- Each track wheel of a small robot turns on two sealed ball bearings, 12 x 28 x 8 mm, on a fixed 12 mm journal. This part keeps their inner rings apart.
- The inner rings' facing sides are 36 mm apart. The rings are about 17 mm across on the outside.
- Between the bearings the wheel's bore is 24 mm, and it turns. The outer rings are pressed into the wheel, against the two shoulders where this bore ends, 36 mm apart.
- An M6 screw in the journal's end clamps both inner rings and this part against a shoulder, with about 6 kN.
- 160 are needed a year.

With the inner rings clamped through a solid stack, the screw can be fully tightened without loading the balls sideways, as long as the sleeve is no shorter than the distance between the wheel's shoulders. So this is a plain sleeve, 36 mm long, and its length is the size that matters.

A short sleeve would let the screw draw the inner rings together and load the balls with up to 6 kN, where a bearing of this size is rated for about 2.4 kN at rest. So the sleeve is turned to 36.00 to 36.05 mm, and the wheel's shoulders must be 35.95 to 36.00 mm apart. The second bearing is pressed in by both its rings, and only until the inner one meets the sleeve.

The outside is 16 mm. That keeps it on the inner rings, which end at about 17 mm, and off the seals, with 4 mm of air to the turning wheel. The bore is 13 mm, so it slips over the 12 mm journal and only its end faces locate anything.

What remains is a ring of 68 mm². The screw's 6 kN puts 88 MPa on it, which 303 stainless carries without yielding. I turn it from bar and face both ends square.

The model, in CadQuery:

```python
"""Wheel spacer."""

import cadquery as cq

BEARING = {6000: (10, 26, 8), 6001: (12, 28, 8), 6002: (15, 32, 9), 6004: (20, 42, 12), 6005: (25, 47, 12),
           6802: (15, 24, 5), 6804: (20, 32, 7), 6900: (10, 22, 6), 6902: (15, 28, 7), 7001: (12, 28, 8)}  # ISO 15: bore, outside, width
WHEEL_W = 52

inside = 13
outside = 16
length = WHEEL_W - 2 * BEARING[6001][2]

result = cq.Workplane("XY").circle(outside / 2).circle(inside / 2).extrude(length)
```
